- Links the pan motor of a small camera gimbal to its roll motor. Millimetres from the camera's centre: y aft, z up.
- Pan motor above: 28 across, turning face at z 58, axis vertical through the centre.
- Roll motor: 28 across, fixed face at y 51, axis along y through the centre; the arm lies behind it.
- Both have a 5 mm hollow shaft and four M2.5 threads on a 19 mm circle, at 45 degrees.
- Two 1.4 mm leads come down through the pan shaft and enter the roll shaft from behind.
- Stops: a 4 mm square peg hangs ahead of the pan axis, radius 18.5, down to z 62.5. Two more sit left and right of the roll axis, radius 18.5, reaching back to y 46.5. Pan needs ±160 degrees, roll ±40; neither may wind up the leads.
- It carries 0.15 kg, at 3 g in a landing. 60 a year.

Two motor faces at right angles call for an L-shaped bracket, 28 mm wide like the motors. Sintered PA12 makes it in one light piece, pegs included.

Both limbs are 5 mm thick. The landing load is 0.15 x 9.81 x 3 = 4.4 N, 53.5 mm from the middle of the upright limb, which gives 236 N mm. The 7 mm hole behind the roll motor leaves 21 mm of that limb's width, so the stress is 236 N mm / 87.5 mm3 = 2.7 MPa. Sintered PA12 breaks at about 45 MPa. The corner has a 14 mm radius inside and out, which leaves it 7 mm thick on the diagonal, where a plain bend would flex most.

Each motor seat has a 7 mm hole for the leads and four clearance holes. A 5 mm hole in the upright limb lets the leads through to the back of the roll motor.

Two pegs, 4 mm square and 9.5 mm long, overlap the neighbours' pegs by 5 mm. Pan stops at about 166 degrees and roll at about 76, both outside the working range.

The model, in FreeCAD:

```python
"""Pan arm."""

import math
import FreeCAD as App
import Part
from FreeCAD import Vector

HANGER_Z = 85
DAMPER = (12, 10)
MOUNT = (49, 51, 3)
MOUNT_Z = HANGER_Z - DAMPER[1] - MOUNT[2]
GIMBAL_MOTOR, GIMBAL_MOTOR_PCD = (28, 14), 19  # pan and roll
FORK_T = 6
FORK_BACK = 31
PAN_ARM_T = 5
STOP_R, STOP_W, STOP_LAP = 18.5, 4, 5  # pegs beyond each range keep the leads from winding up
M25_CLEAR = 2.9
UPRIGHT = App.Rotation()
TO_Y = App.Rotation(Vector(1, 0, 0), -90)
TO_MINUS_Y = App.Rotation(Vector(1, 0, 0), 90)


def polar(r, angle):
    return r * math.cos(math.radians(angle)), r * math.sin(math.radians(angle))


def circle_of(d, count=4, start=45):
    return [polar(d / 2, start + 360 * k / count) for k in range(count)]


def bore(places, d, depth):
    """Holes that run from each place along its z."""
    return [Part.makeCylinder(d / 2, depth).transformed(place.toMatrix()) for place in places]


PAN_ARM_Z = MOUNT_Z - GIMBAL_MOTOR[1]  # its top
PAN_ARM_Y = FORK_BACK + FORK_T + GIMBAL_MOTOR[1]  # its front
PAN_LEAD_Z = 36
STOP_L = (GIMBAL_MOTOR[1] + STOP_LAP) / 2


def pegs(*places):
    corner = Vector(-STOP_W / 2, -STOP_W / 2, 0)
    return [Part.makeBox(STOP_W, STOP_W, STOP_L, corner).transformed(place.toMatrix()) for place in places]


t, r = PAN_ARM_T, GIMBAL_MOTOR[0] / 2
side = [(-r, PAN_ARM_Z), (-r, PAN_ARM_Z - t), (PAN_ARM_Y, PAN_ARM_Z - t), (PAN_ARM_Y, -r), (PAN_ARM_Y + t, -r), (PAN_ARM_Y + t, PAN_ARM_Z)]
outline = Part.makePolygon([Vector(-r, y, z) for y, z in side + side[:1]])
arm = Part.Face(outline).extrude(Vector(2 * r, 0, 0))

# the bend, inside and outside
bend = [e for e in arm.Edges
        if abs(e.CenterOfMass.x) < 0.01 and e.CenterOfMass.y > r and e.CenterOfMass.z > r]
arm = arm.makeFillet(14, bend)

# the corners of both ends
ends = [e for e in arm.Edges
        if abs(e.CenterOfMass.x) > r - 0.01 and min(e.CenterOfMass.y, e.CenterOfMass.z) < -r + 0.01]
arm = arm.makeFillet(r - 0.5, ends)

holes = []
for seat in (App.Placement(Vector(0, 0, PAN_ARM_Z - t), UPRIGHT), App.Placement(Vector(0, PAN_ARM_Y + t, 0), TO_MINUS_Y)):
    holes += bore([seat], 7, t)
    holes += bore([seat * App.Placement(Vector(x, y, 0), UPRIGHT) for x, y in circle_of(GIMBAL_MOTOR_PCD)], M25_CLEAR, t)
holes += bore([App.Placement(Vector(0, PAN_ARM_Y, PAN_LEAD_Z), TO_Y)], 5, t)
arm = arm.cut(holes)

stops = pegs(App.Placement(Vector(0, STOP_R, PAN_ARM_Z), UPRIGHT), App.Placement(Vector(0, PAN_ARM_Y, STOP_R), TO_MINUS_Y))
result = arm.fuse(stops).removeSplitter()
Part.show(result)
```
